4,000 hinge pins a year are needed for gripper jaws that swing 90 degrees under up to 940 N. Measured from the pin's middle, a steel jaw 13.47 mm wide with a 5.45 mm bore is pressed on centrally, and the pin turns with it in 5.5 mm bores through hard-anodised aluminium cheeks, which end 18.75 mm each way. Grease arrives through one hole in each cheek, 14 mm from the middle; the rear end must take an M3 screw for a sensor lug, and neither end may stand out of the cheeks.

One ground diameter does both jobs. At 5.47 mm the pin is 0.02 mm tight in the jaw and has 0.03 mm of play in the cheeks, so it can be ground centreless from end to end without a step. Double shear is only 940/(2 x 23.5) = 20 MPa; wear matters more, hence 16MnCr5, turned, case-hardened and ground.

The length of 37.3 mm leaves each end 0.1 mm below the cheek's face. A groove 1 mm wide and 5.1 mm in diameter lies under each grease hole, so grease travels round the journal whatever the jaw's angle. The M3 thread in the rear end is 6 mm deep. Both ends have a 0.3 mm chamfer to lead the pin into the jaw.

The model, in CadQuery:

```python
"""Pivot pin."""

from math import radians, tan
import cadquery as cq

CORE = {3: 2.5, 4: 3.3, 5: 4.2, 6: 5.0, 8: 6.8}
DRILL_POINT = 140
EDGE = 0.3
MOUTH = 0.2
SIDES = (-1, 1)
HEAD_T = 37.5
PIVOT_D = 5.5
PLATE_SCREW_Y = 14.0
PIN_D, PIN_L = PIVOT_D - 0.03, HEAD_T - 0.2
PIN_THREAD, PIN_DRILL = 6.0, 8.0
PIN_GROOVE_D, PIN_GROOVE_W = 5.1, 1.0  # leads the grease round each journal


def point_length(d):
    return d / 2 / tan(radians(DRILL_POINT / 2))


def tapped(size, thread, drill, top, lead=MOUTH):
    """A tapped hole down from z = top, with a lead-in, that ends in the drill's point."""
    core = CORE[size]
    return (
        cq.Workplane("XZ", origin=(0, 0, top))
        .polyline([
            (0, 0),
            (size / 2 + lead, 0),
            (size / 2, -lead),
            (size / 2, -thread),
            (core / 2, -thread),
            (core / 2, -drill),
            (0, -drill - point_length(core)),
        ])
        .close()
        .revolve(360, (0, 0), (0, 1))
    )


pin = (
    cq.Workplane("XY")
    .circle(PIN_D / 2)
    .extrude(PIN_L / 2, both=True)
    .edges("%CIRCLE")
    .chamfer(EDGE)
    .cut(tapped(3, PIN_THREAD, PIN_DRILL, PIN_L / 2))
)
for s in SIDES:
    groove = (
        cq.Workplane("XY", origin=(0, 0, s * PLATE_SCREW_Y))
        .circle(PIVOT_D / 2)
        .circle(PIN_GROOVE_D / 2)
        .extrude(PIN_GROOVE_W / 2, both=True)
    )
    pin = pin.cut(groove)

result = pin
```
